- The four side walls of a flameproof switchgear box on an underground drill rig; 10 a year.
- Datum: inner face of the back plate, on the box centre; x across, y up, z toward the door.
- Back plate: 560 x 430 mm. Door flange: opening 380 x 380 mm, rear face at z 268.
- Contents: devices within x ±165 and y -170 to 180, up to z 188, with cables bending above them to z 250.
- Cable glands M36 x 1.5 at z 135: left wall at y -90 and 40, right wall at y -90.
- Switch rod, 12 mm, turning through the left wall at y 130, z 90. A 38 mm long boss outside continues its flame path.
- It must withstand a gas explosion inside and let no flame out.

Four plates would need four long corner welds, each of them a possible leak. A length of square hollow section, 400 x 400 x 10 mm in S355, has its corners already closed. I saw it to 268 mm and weld only the two ends, to back plate and flange.

Inside it measures 380 mm, which matches the flange opening and leaves 25 mm beside the devices. The length leaves 18 mm above the cables' highest bend.

The 10 mm wall also serves the openings. A gland thread of 1.5 mm pitch gets more than six turns in it. The switch rod runs in a 12.2 mm hole, and wall and boss together make a flame path of 48 mm. No other holes are cut.

The model, in build123d:

```python
"""Starter case."""

import math
from build123d import *

STARTER_BOX = 400
STARTER_DEPTH = 270
ISOLATOR_AT = (95, 110)
GLAND_THREAD, GLANDS = 36, [(-1, -90), (-1, 40), (1, -90)]
SWITCH_AXIS = (20, 90)
SWITCH_ROD = 12
DOWN = (Align.CENTER, Align.CENTER, Align.MAX)


def profile(corners):
    """A face inside corners (x, y); a corner (x, y, r) is rounded about that centre."""
    rings = [(Vector(c[0], c[1]), c[2] if len(c) > 2 else 0) for c in corners]
    if sum(a.cross(b).Z for (a, _), (b, _) in zip(rings, rings[1:] + rings[:1])) < -1e-6:
        rings.reverse()
    lines = []
    for (a, ra), (b, rb) in zip(rings, rings[1:] + rings[:1]):
        out = (b - a).normalized().rotate(Axis.Z, -math.degrees(math.acos((ra - rb) / (b - a).length)))
        lines.append((a + out * ra, b + out * rb, out))
    edges = []
    for (centre, r), (_, arrive, n0), (leave, end, n1) in zip(rings, lines[-1:] + lines, lines):
        if r:
            turn = math.degrees(math.atan2(n0.cross(n1).Z, n0.dot(n1))) % 360
            edges.append(Edge.make_three_point_arc(arrive, centre + n0.rotate(Axis.Z, turn / 2) * r, leave))
        edges.append(Edge.make_line(leave, end))
    return Face(Wire(edges))


def rect(x0, x1, y0, y1, r=0):
    return profile([(x0 + r, y0 + r, r), (x1 - r, y0 + r, r), (x1 - r, y1 - r, r), (x0 + r, y1 - r, r)])


def strip(x0, x1, half, r=0):
    return rect(x0, x1, -half, half, r)


def centred(w, h, r=0):
    return strip(-w / 2, w / 2, h / 2, r)


def plate(face, t, z=0):
    extrude(Pos(0, 0, z) * face, t, dir=(0, 0, 1))


def window(face):
    extrude(face, 1000, both=True, mode=Mode.SUBTRACT)


def bores(d, depth, *places):
    """Holes that run down from each place."""
    with Locations(*places):
        Cylinder(d / 2, depth, align=DOWN, mode=Mode.SUBTRACT)


def square_tube(size, wall, length):
    plate(centred(size, size, 2 * wall), length)
    window(centred(size - 2 * wall, size - 2 * wall, wall))


def rearward(x, *points):
    return [Pos(x, y, z) * Rot(0, -90, 0) for y, z in points]


def gland_places(z=STARTER_DEPTH / 2):
    return [Pos(k * STARTER_BOX / 2, y, z) * Rot(0, 90 * k, 0) for k, y in GLANDS]


with BuildPart() as piece:
    square_tube(STARTER_BOX, 10, STARTER_DEPTH - 2)
    bores(GLAND_THREAD, 11, *gland_places())
    bores(SWITCH_ROD + 0.2, 11, *rearward(-STARTER_BOX / 2, (ISOLATOR_AT[1] + SWITCH_AXIS[0], SWITCH_AXIS[1])))

result = piece.part
```
